On a show figure's bare elbow, four countersunk screw heads lie flush in the flat side of an aluminium bracket, and this piece hides them from guests. Measured from the elbow's axis, that side reaches 23.5 mm up, forward and back with a round top, and narrows to 37 mm wide at its foot, 33 mm down. A 4 mm cable swings past near its rear edge, 8 mm off the surface, then turns in round that edge to the drive's plug, less than 2 mm behind it. There is no load; a fitter must be able to reach the screws again, and the two arms of each figure make 120 a year.

A cover with its own screws would only move the problem outward, so it has no holes at all. It is held by double-sided tape, which peels off when the drive has to come out.

Its outline repeats the side of the bracket exactly, so the two read as one piece. At 1.6 mm it is stiff enough for a plate that is backed all over, and it leaves 6.4 mm to the cable outside its face. Where the cable turns in round the rear edge, the cover reaches no further back than the bracket, so the gap of less than 2 mm stays as it was; the cable may still touch there as it swings. A 0.8 mm chamfer round the outer face takes away the sharp corner beside that cable.

I have it sintered in PA12 and painted with the other armour, so the colour matches. The shape is the same in front and behind, and one part fits both arms.

The part in CadQuery (millimetres):

```python
"""Elbow cover. Hides the screws of the elbow module; left and right are alike."""

import cadquery as cq

ARM = dict(length=54)
SHIELD_T = 1.6
ELBOW_GAP, ELBOW_T, FOREARM_FLOOR = 27, 6, 18.5
ELBOW_CHEEK_T = 7
ELBOW_CHEEK = [(FOREARM_FLOOR, -ELBOW_GAP - ELBOW_T), (FOREARM_FLOOR, -ELBOW_GAP), (23.5, -10), (23.5, 23.5)]


def symmetric(half):
    """A whole outline from the corners of its +u half."""
    return [*half, *((-u, v) for u, v in half[::-1])]


face = -ARM["length"] / 2 - ELBOW_CHEEK_T
result = (
    cq.Workplane("YZ", origin=(face - SHIELD_T, 0, 0))
    .polyline(symmetric(ELBOW_CHEEK))
    .close()
    .extrude(SHIELD_T)
    .edges("|X")
    .filter(lambda e: abs(e.Center().z + 10) < 0.1)
    .fillet(20)
    .edges("|X")
    .filter(lambda e: abs(e.Center().z - 23.5) < 0.1)
    .fillet(23)
    .faces("<X")
    .edges()
    .chamfer(SHIELD_T / 2)
)
```
